- Guides a moving block of rope sheaves inside a steel tube, one at each end of the block's axle.
- Datum: the axle's centre and the tube's middle plane. The tube's floor is 47.8 mm below, its side wall 98.6 mm out, with a 3 mm radius in the corner.
- The axle is ground to 14.99 mm and ends 90.3 mm out. A spacer on it ends at 82.5 mm.
- The sheaves are 91 mm in diameter and must never touch the floor.
- A fixed hose tray passes 15 mm above the axle's centre.
- Motion: 440 mm to and fro at up to 125 mm/s, with no lubrication and some dust. The block and its rod press down with about 30 N.
- It has to stay on while the unit is handled outside the tube.
- 80 a year.

The part slides dry on rough steel tube, so I choose acetal, milled from plate. A mould wouldn't pay for 80 pieces.

The sheaves pass 2.3 mm above the floor. The shoe's underside is 0.3 mm above it, so it lands first and leaves them 2 mm. It is 50.8 mm long, which keeps the pressure low and stops it from tipping at scratches; the tube's weld runs along the slide, not across it. The top ends 10.5 mm above the axle's centre, 4.5 mm under the tray.

It is 14.1 mm thick and stops 2 mm from the wall. A 3 mm chamfer round the outer face clears the tube's corner, and 5 mm radii at the ends ride over dirt.

The socket is blind, 14.9 mm in diameter and 8 mm deep. The 0.09 mm of press holds the shoe on during handling; in the tube, the wall keeps it there.

CAD program (CadQuery, mm):

```python
"""Shoe. It guides the block on the tube's floor and wall, and lands well before a sheave could.

x runs along the tube, y up from the axle's centre, and z out to the wall; z = 0 is the shoe's inner face, 82.5 mm out from the tube's middle plane.
"""

import cadquery as cq

OUTER_W = 203.2
OUTER_H = 101.6
OUTER_WALL = 3
FLOOR_Z = OUTER_WALL - OUTER_H / 2
WALL_Y = OUTER_W / 2 - OUTER_WALL
ROPE_Y = 77
INNER_ROPE_Y = 60
BLOCK_INSET = 7  # the block's sheaves lie so far inboard of the ropes' fixed sheaves, which are at the tube's end
BEARING_W = 9
SHOE_HOLE = 14.9
SPACER_L = ROPE_Y - INNER_ROPE_Y - BEARING_W
SHOE_L, SHOE_TOP, SHOE_SOCKET, SHOE_GAP = 50.8, 10.5, 8, 0.3  # on the floor, the shoes leave the sheaves 2 mm
TUBE_PLAY = 2  # to each wall of the raw tube, which may be 0.9 a side small (EN 10219)
SHOE_Y = ROPE_Y - BLOCK_INSET + BEARING_W / 2 + SPACER_L
SHOE_T = WALL_Y - TUBE_PLAY - SHOE_Y


def shoe_outline():
    low = FLOOR_Z + SHOE_GAP
    return [(-SHOE_L / 2, low), (SHOE_L / 2, low), (SHOE_L / 2, SHOE_TOP), (-SHOE_L / 2, SHOE_TOP)]


SHOE_EDGE = 3

shoe = (
    cq.Workplane("XY")
    .polyline(shoe_outline())
    .close()
    .extrude(SHOE_T)
    .edges("|Z")
    .fillet(5)
    .faces(">Z")
    .edges()
    .chamfer(SHOE_EDGE)  # clears the tube's corner
)
socket = cq.Workplane("XY").circle(SHOE_HOLE / 2).extrude(SHOE_SOCKET)

result = shoe.cut(socket)
```
